At the end of each robot arm a belt keeps the wafer hand square. Design the rotating member that the belt drives and the hand sits on. The hand carries 1 kg at 102 mm from the axis, a tilt of 1 N m, and a hard stop puts about 1 N m on the belt.

Set zero at the arm's pocket floor. A fixed post carries two bearings, 37 mm outside and 7 mm wide, at 1 to 8 and 13 to 20 mm. Their outer rings need a firm shoulder between them.

The 5GT belt comes from 22 teeth, must be geared 2:1, and needs a tooth face from 4.5 to 17.5 mm. It slips on from above. A spacer then sits at 22.5 mm with a 56 mm recess and closes the belt's top.

The hand has four M4 screws and one 4 mm dowel on a 24 mm radius, the dowel midway between two screws. The first groove lies 2.4° clockwise of the dowel. The pocket is 76 mm wide. Plan for 300 a year.

Putting pulley and bearing housing in one piece saves a joint between belt and hand. I turn it from 6061-T6 and mill the 44 grooves. The dowel hole is reamed in the same set-up, which fixes the 2.4° between them.

Both bearings sit in 37 mm bores, against a 5 mm shoulder with a 34 mm opening. Their centres are 12 mm apart, so the 1 N m tilt loads each by about 83 N.

A flange 72.9 mm across lies under the belt and clears the pocket by 1.6 mm. Above the teeth the body narrows to 55.9 mm, so the belt slips over it and the spacer's recess centres on it.

Four M4 threads, 11 mm deep, take the hand. They leave about 2 mm of wall outside and 3.5 mm towards the bearing.

The model, in CadQuery:

```python
"""Wrist pulley. Large pulley of the upper belt and bearing housing of the hand; it is open at the top, where the belt slips on.
z = 0 is the pulley's underside, 1 mm above the arm's pocket floor"""

import math
import cadquery as cq

Z_UPPER = 444
Z_HAND = 473
LINK_BELT = dict(pitch=5, line=0.57, back=1.9, width=12, face=13, depth=1.97, root=1.55, tip=0.45, mouth=4.04)  # 5GT: it may pull 330 N; a hard stop's 1 N m asks about 29
SMALL_TEETH = 22
LARGE_TEETH = 44
LINK = 145
UPPER_FLOOR = 8
BELT_Z = 4.5  # lower edge of the teeth above a link's floor
WRIST_SCREW_R = 24
WRIST_TOP, WRIST_BOSS, WRIST_PLAY = 1.5, 56, 0.1  # top of the wrist pulley above Z_HAND, and its diameter and play there
HAND_DOWEL = [(WRIST_SCREW_R, 0)]
THREADS = {2: (0.4, 2.4, 4.3), 3: (0.5, 3.4, 6.2), 4: (0.7, 4.5, 7.5), 5: (0.8, 5.5, 9.5), 6: (1.0, 6.6, 11), 8: (1.25, 9, 15)}
TIGHT = 0.01
DRIVEN = 0.02
LEAD = 0.4  # lead-in chamfer


def polar(r, angle):
    return r * math.cos(math.radians(angle)), r * math.sin(math.radians(angle))


def circle_of(r, count, first=0):
    return [polar(r, first + k * 360 / count) for k in range(count)]


WRIST_POINTS = circle_of(WRIST_SCREW_R, 4, 45)


def band(*wheels):
    """The outline of a band laid anticlockwise round wheels (x, y, r); it passes inside one with a negative r."""
    spans = []
    for (x0, y0, r0), (x1, y1, r1) in zip(wheels, wheels[1:] + wheels[:1]):
        way = math.atan2(y1 - y0, x1 - x0) + math.asin((r0 - r1) / math.hypot(x1 - x0, y1 - y0))
        out = cq.Vector(math.sin(way), -math.cos(way))
        spans.append((cq.Vector(x0, y0) + out * r0, cq.Vector(x1, y1) + out * r1))
    path = cq.Workplane("XY").moveTo(spans[0][0].x, spans[0][0].y)
    for (_, end), (onward, _) in zip(spans[:-1], spans[1:]):
        path = path.lineTo(end.x, end.y)
        if (onward - end).Length > 1e-6:
            path = path.tangentArcPoint((onward.x, onward.y), relative=False)
    return path.close()


def tip_d(belt, teeth):
    return round(teeth * belt["pitch"] / math.pi - 2 * belt["line"], 2)


def groove(belt, teeth):
    """A pulley's groove on the x axis: a round root, flared flanks and rounded tips."""
    r, root, tip = tip_d(belt, teeth) / 2, belt["root"], belt["tip"]
    side = belt["mouth"] / 2
    crest = math.sqrt((r - tip + 0.01) ** 2 - side ** 2)
    x, y = polar(r + 0.03, 175 / teeth)
    return band((x, y, 0), (crest, side, -tip), (r - belt["depth"] + root, 0, root), (crest, -side, -tip), (x, -y, 0), (r + 1, 0, 0))


def grooves(belt, teeth, z0, first=0):
    shape = groove(belt, teeth).extrude(belt["face"]).translate((0, 0, z0)).val()
    return cq.Workplane("XY").polarArray(0, first, 360, teeth).eachpoint(lambda place: shape.moved(place))


def large_phase():
    """The angle of a large link pulley's first groove at which the belt's straight side is whole pitches long, with the hand square to its travel."""
    large, small = (teeth * LINK_BELT["pitch"] / (2 * math.pi) for teeth in (LARGE_TEETH, SMALL_TEETH))
    leaves = math.acos((large - small) / LINK)
    return math.degrees(math.remainder(LINK * math.sin(leaves) - (large - small) * leaves, LINK_BELT["pitch"]) / large)


d, teeth, top = tip_d(LINK_BELT, LARGE_TEETH), BELT_Z - 1, Z_HAND + WRIST_TOP - (Z_UPPER + UPPER_FLOOR + 1)
step, bore = teeth + LINK_BELT["face"], 37 - TIGHT
boss = WRIST_BOSS - WRIST_PLAY
section = [(bore, 0), (d + 4, 0), (d + 4, teeth), (d, teeth), (d, step), (boss, step), (boss, top), (bore, top),
           (bore, 12), (34, 12), (34, 7), (bore, 7)]  # (diameter, z)
pitch = THREADS[4][0]

result = (
    cq.Workplane("XZ")
    .polyline([(across / 2, z) for across, z in section])
    .close()
    .revolve(360, (0, 0), (0, 1))
    .faces("<Z or >Z")
    .edges()
    .chamfer(LEAD)
    .cut(grooves(LINK_BELT, LARGE_TEETH, teeth, large_phase()))
    .faces(">Z")
    .workplane(origin=(0, 0, top))
    # blind M4 threads; the core hole goes three pitches deeper
    .pushPoints(WRIST_POINTS)
    .hole(4, 11)
    .pushPoints(WRIST_POINTS)
    .hole(4 - pitch, 11 + 3 * pitch)
    .pushPoints(HAND_DOWEL)
    .hole(4 - DRIVEN, 10)
)
```
